- The lid of a motorhome roof window has two transparent skins, so that the inner one stays warmer and collects less condensation. This is the inner one.
- Datum: in the plane of the outer skin's flat underside, below the middle of its domed part; x along the long side, z up.
- The outer skin is flat to x ±362, and inward to x ±310, y ±210; further in it domes upward by 20 mm. Hinge leaves end at y -256.5.
- A rubber seal lip presses up against this skin along a ring 694 x 494 mm, and lies over inward when squeezed.
- Four fixing pads, 26 x 56 mm, are bonded to its underside at x ±325, y 6 and 80. Each pulls down up to 300 N.
- The pads carry two brackets. Their flat tops lie at z -11, from y -43 to 109, and reach inward to x ±270.
- The hinge side is the low edge when the lid is open.
- Air between the skins warms and cools between -20 and 70 °C.
- Needed: 20,000 a year.

It has to bond to the outer skin, seal, and leave an air gap. I form it from 2 mm acrylic sheet, which expands like an acrylic outer skin, and trim it to 711 x 511 mm with R48 corners.

The rim stays flat: its top is the bond, its underside the seal's face. Inside the rim the sheet steps down twice, 4 mm each time, on 45 degree slopes. The steps stiffen a thin sheet and give 8 mm of air gap before the outer skin's crown adds more. Their underside, at z -10, clears the brackets by 1 mm, so they can't go deeper. The first step starts about 10 mm inboard of the seal's lip.

At the pads the steps swing inward and leave flat landings 160 mm long. There the skin lies against the outer one, so the pads' pull goes straight through the bond and does not bend the sheet.

Two 2 mm holes near the hinge side let the gap breathe and dry.

The model, in FreeCAD:

```python
"""Inner skin. Two breather holes at the low edge let the air gap expand and dry.
The brief's datum lies at z = 126 (LAND) here."""

from math import atan2, cos, degrees, radians, tan

import FreeCAD as App
import Part
from FreeCAD import Vector

CORNER_X, CORNER_Y = 310, 210
NARROWER = CORNER_X - CORNER_Y
PANE = 2
LAND = 126
PANE_A, PANE_R = 355.5, 48
BEADS = [(334, 36, 4, 32), (321, 28, 4, 27)]  # half length, corner radius, depth, and how far each gives way to the landings
BEAD_SLOPE, BEAD_R = 45, 3
LANDING_Y, LANDING_L = 36, 160
BREATHER_X, BREATHER_Y, BREATHER_D = 285, -200, 2
BOTH = (-1, 1)


def rounded(corners, z):
    """A closed wire at height z round square corners, each given as x, y and radius."""
    points = [Vector(x, y, z) for x, y, r in corners]
    radii = [r for x, y, r in corners]
    edges = []
    for i, point in enumerate(points):
        following = (i + 1) % len(points)
        back = (points[i - 1] - point).normalize()
        ahead = (points[following] - point).normalize()
        inward = back + ahead
        middle = degrees(atan2(-inward.y, -inward.x))
        edges.append(Part.makeCircle(radii[i], point + inward * radii[i], Vector(0, 0, 1), middle - 45, middle + 45))
        edges.append(Part.makeLine(point + ahead * radii[i], points[following] - ahead * radii[following]))
    return Part.Wire(edges)


def outline(a, r, landing, length, grow, z):
    """The outline of a step, grown all round, with a notch at each end for the landings."""
    x = a + grow
    y = a - NARROWER + grow
    notch = x - landing
    low = LANDING_Y - length / 2 + grow
    high = LANDING_Y + length / 2 - grow
    # inner corners of the notches, then their mouths, then the outer corners
    inner, mouth, outer = 13 - grow, 13 + grow, r + grow
    right = [
        (x, -y, outer),
        (x, low, mouth),
        (notch, low, inner),
        (notch, high, inner),
        (x, high, mouth),
        (x, y, outer),
    ]
    left = [(-px, py, pr) for px, py, pr in reversed(right)]
    return rounded(right + left, z)


def air_gap(grow):
    """The stepped hollow of the inner skin, grown by its thickness. The steps go round the landings for the pads."""
    top = LAND
    steps = []
    for a, r, depth, landing in BEADS:
        length = LANDING_L + 4 * (LAND - top)
        height = depth + grow
        rim = grow / cos(radians(BEAD_SLOPE))
        floor = rim - height * tan(radians(BEAD_SLOPE))
        step = Part.makeLoft(
            [
                outline(a, r, landing, length, rim, top),
                outline(a, r, landing, length, floor, top - height),
            ],
            True,
            True,
        )
        bottom = min(step.Faces, key=lambda face: face.CenterOfMass.z)
        steps.append(step.makeFillet(BEAD_R + grow, bottom.Edges))
        top -= depth
    return steps[0].fuse(steps[1])


pane_b = PANE_A - NARROWER
pane = Part.Face(
    rounded(
        [
            (PANE_A, -pane_b, PANE_R),
            (PANE_A, pane_b, PANE_R),
            (-PANE_A, pane_b, PANE_R),
            (-PANE_A, -pane_b, PANE_R),
        ],
        LAND - PANE,
    )
).extrude(Vector(0, 0, PANE))

result = pane.fuse(air_gap(PANE)).cut(air_gap(0))
for s in BOTH:
    result = result.cut(Part.makeCylinder(BREATHER_D / 2, LAND, Vector(s * BREATHER_X, BREATHER_Y, 0)))
result = result.removeSplitter()

Part.show(result)
```
